Each slot of a motor's stator must be insulated from the coils of 0.56 mm wire that are wound into it, on a 325 V DC bus and at up to 100 °C; afterwards a plastic wedge, slid in behind the tooth tips, shuts the slot's mouth, and the winding is potted. The slot widens from 5.6 mm at radius 30.8 to 9.4 mm at its bottom at radius 41.7, with 0.8 mm corners at the bottom and 0.5 mm corners at radius 30.8, and toward the bore its tooth tips close to a 2.4 mm mouth at radius 30. The steel is 21 mm long, and an insulating plate 1.5 mm thick with the same opening lies on each end. At most 0.3 mm may be lost on each wall, and 18,000 pieces are needed a year.

Polyester film suits this job: it folds to shape, and its usual class B limit of 130 °C is above the 100 °C asked for. A thickness of 0.25 mm stands far more than 325 V and keeps within the 0.3 mm allowed, which leaves the room to the copper.

The film is laser-cut flat and folded hot over a form, so that it keeps the slot's outline, with rounded corners at the bottom and at the tooth tips. It laps 1.5 mm under each tip. That covers the steel beside the first turns but stops about 0.3 mm short of the mouth, which stays open for winding. The wedge then keeps the wire off that bare strip.

The liner is 24 mm long. It runs right through both end plates, so no joint between film and plate lies at the edge of the steel, where a wire could find it.

The model, in FreeCAD:

```python
"""Slot liner."""

from math import atan2, cos, degrees, radians, sin, tan
import FreeCAD as App
import Part
from FreeCAD import Vector

SLOTS = 18
SHEETS, SHEET_T, STACK_Z = 60, 0.35, 22
STACK_L = SHEETS * SHEET_T
HALF_SLOT = 180 / SLOTS
TOOTH_W, MOUTH_W, SLOT_CORNER, TIP_CORNER = 5.2, 2.4, 0.8, 0.5
TIP_R, WEDGE_R, SLOT_R = 30, 30.8, 41.7  # along the slot: end of the mouth, root of the tips, bottom
INSULATOR_T = 1.5
LINER_T, LINER_LAP = 0.25, 1.5  # it laps under the tooth tips
LINER_Z, LINER_L = STACK_Z - INSULATOR_T, STACK_L + 2 * INSULATOR_T


def polar(radius, angle, across=0):
    """The point at a radius and an angle, and so far across that ray."""
    a = radians(angle)
    return radius * cos(a) - across * sin(a), radius * sin(a) + across * cos(a)


def flank(x, inset=0):
    """Half the width of a slot that lies along +x, inset from the teeth."""
    return x * tan(radians(HALF_SLOT)) - (TOOTH_W / 2 + inset) / cos(radians(HALF_SLOT))


def mirrored(side):
    """The corners of one side of a slot, and those of the other before them."""
    return [(x, -y) for x, y in side] + side[::-1]


TIP_ROOT = (WEDGE_R, flank(WEDGE_R))
TIP_SLOPE = degrees(atan2(TIP_ROOT[1] - MOUTH_W / 2, WEDGE_R - TIP_R))


def under_tip(along, inset=0):
    """The point so far from the root of a tooth's tip toward the mouth, inset from the steel."""
    x, y = polar(along, TIP_SLOPE, inset)
    return TIP_ROOT[0] - x, TIP_ROOT[1] - y


def rounded_face(corners, radii, z):
    """The face within a closed outline at a height, each corner rounded to its radius."""
    points = [Vector(x, y, z) for x, y in corners]
    bends = []
    for i, (point, radius) in enumerate(zip(points, radii)):
        back = (points[i - 1] - point).normalize()
        ahead = (points[(i + 1) % len(points)] - point).normalize()
        half = back.getAngle(ahead) / 2
        inward = (back + ahead).normalize()
        reach = radius / tan(half)
        middle = point + inward * (radius / sin(half) - radius)
        bends.append((point + back * reach, middle, point + ahead * reach))

    edges = []
    for i, (start, middle, end) in enumerate(bends):
        if radii[i] > 0:
            edges.append(Part.Arc(start, middle, end).toShape())
        edges.append(Part.LineSegment(end, bends[(i + 1) % len(bends)][0]).toShape())
    return Part.Face(Part.Wire(edges))


def make_slot_liner():
    outer = mirrored([under_tip(LINER_LAP), TIP_ROOT, (SLOT_R, flank(SLOT_R))])
    outer_radii = [0, TIP_CORNER, SLOT_CORNER, SLOT_CORNER, TIP_CORNER, 0]

    root_shift = LINER_T * tan(radians(TIP_SLOPE - HALF_SLOT) / 2)
    inner_x = SLOT_R - LINER_T
    inner = mirrored([
        under_tip(LINER_LAP, LINER_T),
        under_tip(root_shift, LINER_T),
        (inner_x, flank(inner_x, LINER_T)),
    ])
    inner_radii = [max(r - LINER_T, 0) for r in outer_radii]

    fold = rounded_face(outer + inner[::-1], outer_radii + inner_radii[::-1], LINER_Z)
    return fold.extrude(Vector(0, 0, LINER_L))


result = make_slot_liner()
Part.show(result)
```
